Soft scrubbing cover for the rear roller of a pool robot.
- Roller: a plastic tube, 40 mm outside with a 2.5 mm wall, 292 mm long between two 44 mm flanges.
- Holes in the tube for this cover, all 5 mm, placed from its middle and from one line along it: fixing holes at ±27° from the line, at 0, ±59 and ±118 mm; flooding holes at ±91 mm, on the line and every 90° from it. The flooding holes must stay open.
- The axle lies 38.8 mm above the pool floor. The tunnel round it leaves a radius of 45 mm.
- It turns at 52 rpm while the robot runs at 0.18 m/s, in both directions.
- Owners change it at home, without tools and with the roller in place.
- Chlorinated water, rough plaster, tiles. 30,000 a year.

Because the roller stays in the robot, the brush can't be a closed sleeve. I mould it round in TPE, with a 0.6 mm seam along its length, so it spreads open, wraps round the tube and lies close by itself.

Five studs on each side of the seam button through the tube's fixing holes. They carry the brush round and are pulled out by hand. Eight holes in the 2 mm mat match the flooding holes.

Twelve straight rows of twelve fins cover the full 292 mm. Each fin is about 23 mm long and stands 18.8 mm above the mat, tapering from 2.3 mm at the mat to 1.2 mm at the tip, so it bends over most of its height, most of all about halfway up, and draws out of the mould. Straight rows work the same in both directions.

The tips reach a radius of 40.8 mm, which is 2 mm past the floor, and bend there. At 52 rpm they move at 0.22 m/s, faster than the robot, so they scrub and don't just roll.

The part in FreeCAD (millimetres):

```python
"""Rear brush."""

from math import pi
import FreeCAD as App
import Part
from FreeCAD import Vector

TRACK_PITCH = 10.4
REAR_TEETH = 20
BAND = 3.4
LUG_H = 4
REAR_R = REAR_TEETH * TRACK_PITCH / (2 * pi) - BAND / 2
REAR_Z = REAR_R + BAND + LUG_H
TUBE_D = 40
TUBE_BORE = 35
TUBE_KEYS = 4
MAT_T, MAT_GAP, FIN_T, FIN_GAP = 2, 0.6, 1.8, 1.2
MAT_SEAM, STUD_TURN, STUDS_AT, FLOOD_AT, FLOOD_D = 45, 27, (-118, -59, 0, 59, 118), 91, 5
SWEEP = 2  # the soft fins reach so far past the tracks' lugs, from which all heights count, and bend on the floor
REAR_BRUSH = dict(half=146, tip=REAR_Z + SWEEP, rows=12, fins=12)
PLUG_D = 5


def fin_places(half, rows, fins, **_):
    """The middle of each fin: its angle about the roller, and its place along it."""
    return [(MAT_SEAM + 360 * (row + 0.5) / rows, z) for z in [half * ((2 * k + 1) / fins - 1) for k in range(fins)] for row in range(rows)]


def stud_places():
    return [(MAT_SEAM + turn, z) for turn in (STUD_TURN, 360 - STUD_TURN) for z in STUDS_AT]


def flood_places():
    """Holes through mat and tube let the air out of a roller."""
    return [(MAT_SEAM + 360 * k / TUBE_KEYS, z) for k in range(TUBE_KEYS) for z in (-FLOOD_AT, FLOOD_AT)]


def brush_fin(half, tip, fins, **_):
    """It tapers to its tip on all four sides."""
    long = half / fins - FIN_GAP / 2
    wires = []
    for r, t, less in ((TUBE_D / 2 + MAT_T / 2, FIN_T + 0.6, 0), (tip, FIN_T - 0.6, 0.4)):
        y, z = t / 2, long - less
        wires.append(Part.makePolygon([Vector(r, -y, -z), Vector(r, y, -z), Vector(r, y, z), Vector(r, -y, z), Vector(r, -y, -z)]))
    return Part.makeLoft(wires, True, True)


def mat_stud():
    return plug(TUBE_D / 2, TUBE_BORE / 2 - 0.3)


def flood_hole():
    x0, x1 = TUBE_BORE / 2 - 1, TUBE_D / 2 + MAT_T + 1
    return Part.makeCylinder(FLOOD_D / 2, x1 - x0, Vector(x0, 0, 0), Vector(1, 0, 0))


def on_roller(solid, places):
    return [solid.rotated(Vector(0, 0, 0), Vector(0, 0, 1), turn).translated(Vector(0, 0, z)) for turn, z in places]


def plug(x0, x1):
    """A soft stud that is pressed through a wall from x0 to x1 and holds behind it with its head."""
    way = 1 if x1 > x0 else -1
    r = PLUG_D / 2
    profile = [(0, x0 - way), (r, x0 - way), (r, x1), (r + 0.7, x1), (r + 0.7, x1 + way * 0.6), (r - 1, x1 + way * 3), (0, x1 + way * 3)]
    points = [Vector(x, radius, 0) for radius, x in profile]
    return Part.Face(Part.makePolygon(points + points[:1])).revolve(Vector(0, 0, 0), Vector(1, 0, 0), 360)


brush = REAR_BRUSH

half, r = brush["half"], TUBE_D / 2
slit = Part.makeBox(MAT_T + 3, MAT_GAP, 2 * (half + 1), Vector(r - 2, -MAT_GAP / 2, -half - 1))
mat = Part.makeCylinder(r + MAT_T, 2 * half, Vector(0, 0, -half))
mat = mat.cut(Part.makeCylinder(r, 2 * half, Vector(0, 0, -half)))
mat = mat.cut(slit).rotated(Vector(0, 0, 0), Vector(0, 0, 1), MAT_SEAM)
mat = mat.cut(on_roller(flood_hole(), flood_places()))
mat = mat.fuse(on_roller(mat_stud(), stud_places()) + on_roller(brush_fin(**brush), fin_places(**brush)))

result = mat
Part.show(result)
```
